This closes a small battery pack for good, so that no pupil can reach the lithium cells.

The pack's ABS tray has an upright rim 1 mm wide, 39.4 x 71.4 mm outside, with 1.5 mm corners. Take the rim as height zero and its centre as origin. The roof of the bay that the pack slides into is 1.3 mm above.

Inside, two stacked cells fill 36 x 58 mm, from y -24 to 34. The upper cell's top is 1.5 mm below the rim, with a film sensor of 0.5 mm on it. Pouch cells swell with age, so leave them that room. At one end a loose circuit board lies on ribs, its top 1.2 mm below the rim, and must be held down. Four spring contacts, 1 mm thick and 2.54 mm apart across the pack, reach that board from above at y -29.4. Nothing conductive may fall in beside them.

200,000 a year.

Since the pack must never open, I weld the lid on. It is moulded in ABS like the tray, so the two melt together. A ridge 0.4 mm wide and 0.3 mm high runs along the middle of the 1 mm rim and melts under ultrasound.

The plate is 1 mm thick, which leaves 0.3 mm to the bay's roof. Its edge follows the rim's outline.

A lip 0.8 mm deep fits inside the rim with 0.1 mm of play and centres the lid before welding. It runs only round the edge. On three sides it reaches 0.5 mm over the cells and leaves them 0.7 mm there, but a pouch swells in its middle, which keeps its room.

The contacts span 8.6 mm. One window for all four, 11.5 x 4 mm, would leave 1.4 mm beside the end contacts and 1.5 mm before, behind and between them, so a staple could drop onto the board and short two of them. So each contact has a well of its own, 1.8 mm square and 2.54 mm from the next.

The wells run through a collar that reaches down to the board, with walls of 0.74 mm between the wells and 1.1 mm round them. The collar does two jobs: it ends at the board's top and so keeps the board down on its ribs, without squeezing it, and it shuts off the rest of the pack from anything that falls into a well.

Each contact has 0.4 mm of room all round. The pack can stand 0.2 mm off in its bay, the contacts 0.2 mm and the lid 0.1 mm, which makes 0.5 mm at worst. So each well's mouth flares by 0.2 mm a side: it catches a contact up to 0.6 mm off, which nudges the pack into line.

While the pack is out of its bay, a staple's leg can still drop into a well, but there it touches the board in one contact's place only. A small staple, up to 9.4 mm wide, could also stand with its two legs in the outer wells and join those. No well that lets a contact in keeps out so thin a wire, so I ask the board's designer to make the board cut off a short between any two of its contact places.

CAD program (FreeCAD, mm):

```python
"""Battery lid. The tray's rim, height zero in the brief, lies at z = 18.7 here."""

import math
import FreeCAD as App
import Part
from FreeCAD import Vector

PLAY = 0.1  # between the lip and the tray's rim
DRAFT = 0.6
LEAN = math.tan(math.radians(DRAFT))
RIB = 1.1
DIRECTOR_W, DIRECTOR_H = 0.4, 0.3  # the ridge that melts in an ultrasonic weld
SMALL_BOARD_T = 0.8
BAY_TOP = 20
BAY_R = 1.5
PACK_X, PACK_Y, PACK_RIM, LID_T = 19.9, 35.9, 18.7, 1
PACK_BOARD_TOP = 17.5
CONTACT_Y = -29.4
CONTACT_PINS, CONTACT_STEP = 4, 2.54
CONTACT_WELL, CONTACT_FLARE = 1.8, 0.2  # each contact's square well, and how far its mouth flares on each side


def about(half, middle=0):
    return middle - half, middle + half


def block(x, y, z):
    """A box between two values on each axis."""
    return Part.makeBox(x[1] - x[0], y[1] - y[0], z[1] - z[0], Vector(x[0], y[0], z[0]))


def oblong(x, y, r, z):
    """A rounded rectangle with these half sizes, from the low end of its +x side."""
    a, b = x - r, y - r
    up = Vector(0, 0, 1)
    return Part.Wire([
        Part.makeLine(Vector(x, -b, z), Vector(x, b, z)),
        Part.makeCircle(r, Vector(a, b, z), up, 0, 90),
        Part.makeLine(Vector(a, y, z), Vector(-a, y, z)),
        Part.makeCircle(r, Vector(-a, b, z), up, 90, 180),
        Part.makeLine(Vector(-x, b, z), Vector(-x, -b, z)),
        Part.makeCircle(r, Vector(-a, -b, z), up, 180, 270),
        Part.makeLine(Vector(-a, -y, z), Vector(a, -y, z)),
        Part.makeCircle(r, Vector(a, -b, z), up, 270, 360),
    ])


def energy_director(x, y, r, z, way):
    """The ridge of a weld, standing on z along way, round an outline with these half sizes."""
    start = r - y
    profile = Part.makePolygon([
        Vector(x - DIRECTOR_W / 2, start, z),
        Vector(x + DIRECTOR_W / 2, start, z),
        Vector(x, start, z + way * DIRECTOR_H),
        Vector(x - DIRECTOR_W / 2, start, z),
    ])
    return oblong(x, y, r, z).makePipeShell([profile], True, False)


x, y = (v - LEAN * PACK_RIM for v in (PACK_X, PACK_Y))
wells = [((k - (CONTACT_PINS - 1) / 2) * CONTACT_STEP, CONTACT_Y) for k in range(CONTACT_PINS)]

lid = Part.Face(oblong(x, y, BAY_R, PACK_RIM)).extrude(Vector(0, 0, LID_T))

# the lip that locates it
lip = Part.Face(oblong(x - 1 - PLAY, y - 1 - PLAY, BAY_R - 1, PACK_RIM)).extrude(Vector(0, 0, -SMALL_BOARD_T))
lip = lip.cut(block(about(x - 1 - PLAY - RIB), about(y - 1 - PLAY - RIB), (PACK_RIM - SMALL_BOARD_T, PACK_RIM)))

ridge = energy_director(x - 0.5, y - 0.5, BAY_R - 0.5, PACK_RIM, -1)

# a collar holds the board down and shuts the pack round its contacts; each contact has its own well in it
collar = block(about(wells[-1][0] + CONTACT_WELL / 2 + RIB), about(CONTACT_WELL / 2 + RIB, CONTACT_Y), (PACK_BOARD_TOP, PACK_RIM))
lid = lid.fuse(lip).fuse(ridge).fuse(collar).removeSplitter()
for well_x, well_y in wells:
    lid = lid.cut(block(about(CONTACT_WELL / 2, well_x), about(CONTACT_WELL / 2, well_y), (PACK_BOARD_TOP, BAY_TOP)))

# the flared mouths catch the contacts
top = max(lid.Faces, key=lambda face: face.CenterOfMass.z)
mouths = [wire for wire in top.Wires if not wire.isSame(top.OuterWire)]
lid = lid.makeChamfer(CONTACT_FLARE, [edge for mouth in mouths for edge in mouth.Edges])

result = lid
Part.show(result)
```
